- An accent-coloured trim ring round each shoulder of a white toy robot; it also hides and bridges the seam between the arm's two ABS halves.
- Datum: the shoulder axis, measured out from the robot's middle plane.
- The shoulder is round there, 35 mm across, centred 48.8 mm out. The ring's plane leans 16°, top outward.
- The chest's side is flat and 40.3 mm out. The ring turns with the arm and must never touch it.
- It goes on from the body end, after the arm is closed.
- Load: a 90 N pull by a child, and falls of 0.85 m.
- 400,000 a year, left and right together. The maker can't paint or mould two colours in one shot.

The lean decides the shape. At the bottom the ring swings in toward the chest, and with an even width of 7.8 mm its edge would reach 40.0 mm out, into the chest's side. So it is a wedge: about 7.8 mm wide on top and 3.7 mm under the arm, which leaves 1.6 mm of air. But upside down its wide edge would reach 40.0 mm out, into the chest, and a smooth bore would let it sit at any turn, place or lean. So two pegs stand 0.6 mm into the bore: one 2 mm across on top, and one 3 mm across under the arm.

The arm's designer is asked for a groove for each, on the seam of the halves: 2.2 mm wide on top and 3.2 mm wide below. Until both are cut the ring doesn't fit, because its peg tips are 34.0 mm apart and the shoulder is 35 mm across. Both run straight along the ring's axis and are open toward the body, with their floors 16.9 mm from that axis. That is 0.6 mm deep at the ring's middle, and leaves 0.7 mm of the arm's 1.3 mm wall. The top groove ends 1 mm outward of the ring's middle and the lower one 1.5 mm, so the pegs stop there with the ring 48.8 mm out and at its lean. The 3 mm peg can't enter the top groove, so an upside-down ring jams. But it jams by only 0.4 mm, with 17.5 + 16.9 mm of shoulder between tips 34.0 mm apart, and a firm push could spring the ring over that. So the fitter must also see that the wide side is on top before the cement sets. The ring must still be pressed against both ends until the cement has set, and about 2 mm of the top groove shows beside it.

It is ABS like the arm, so solvent cement can weld the two. The joint runs all the way round, leaves no screw or hook in sight, and ties the arm's halves together across their seam. The bore is 35.2 mm, 0.1 mm clear of the shoulder on each side at its middle; toward the edges the gap opens to as much as 0.4 mm. A watery solvent can't fill that, so the cement must be a bodied one, with ABS dissolved in it.

The outside is rounded to 40.6 mm across. That makes the wall 2.7 mm at its thickest and about 0.9 mm at the edges, with no sharp rim to catch. The wedge and its pegs are the same from front and back, so one moulding fits both shoulders.

The model, in CadQuery:

```python
"""Shoulder ring. About x, with its centre at the origin; wide on top (+z) and narrow under the arm.
On the robot that centre lies on the shoulder axis, 48.8 mm out, and the ring leans 16 degrees, top outward."""

import math
import cadquery as cq

DRAFT = 1
RING_BORE = 35.2
RING_D = 40.6
RING_W = 5.8
RING_WEDGE = 3.2
KEY_H = 0.6
KEY_D = {1: 2, -1: 3}  # on top and under the arm


def tan(degrees):
    return math.tan(math.radians(degrees))


def fan(rows):
    """A solid through tilted circles."""
    circles = []
    for x, tilt, r in rows:
        a = math.radians(tilt)
        plane = cq.Plane(origin=(x, 0, 0), xDir=(0, 1, 0), normal=(math.cos(a), 0, -math.sin(a)))
        circles.append(cq.Workplane(plane).circle(r).val())
    return cq.Workplane(obj=cq.Solid.makeLoft(circles))


rows = [(RING_W / 2 * math.sin(a), RING_WEDGE * math.sin(a), RING_BORE / 2 + 0.6 + (RING_D / 2 - RING_BORE / 2 - 0.6) * math.cos(a)) for a in (math.radians(20 * k) for k in range(-4, 5))]

# the bore widens from the middle to both sides
mouth = RING_BORE / 2 + 6 * tan(DRAFT)
bore = (
    cq.Workplane("XY")
    .polyline([(-6, 0), (-6, mouth), (0, RING_BORE / 2), (6, mouth), (6, 0)])
    .close()
    .revolve(360, (0, 0), (1, 0))
)
ring = fan(rows).cut(bore)

# pegs that stop in the shoulder's grooves; the lower one is too wide for the top groove
for way, d in KEY_D.items():
    peg = (
        cq.Workplane("XY", origin=(0, 0, way * (RING_BORE / 2 - KEY_H)))
        .circle(d / 2)
        .extrude(way * (KEY_H + 1))
    )
    ring = ring.union(peg)

result = ring
```
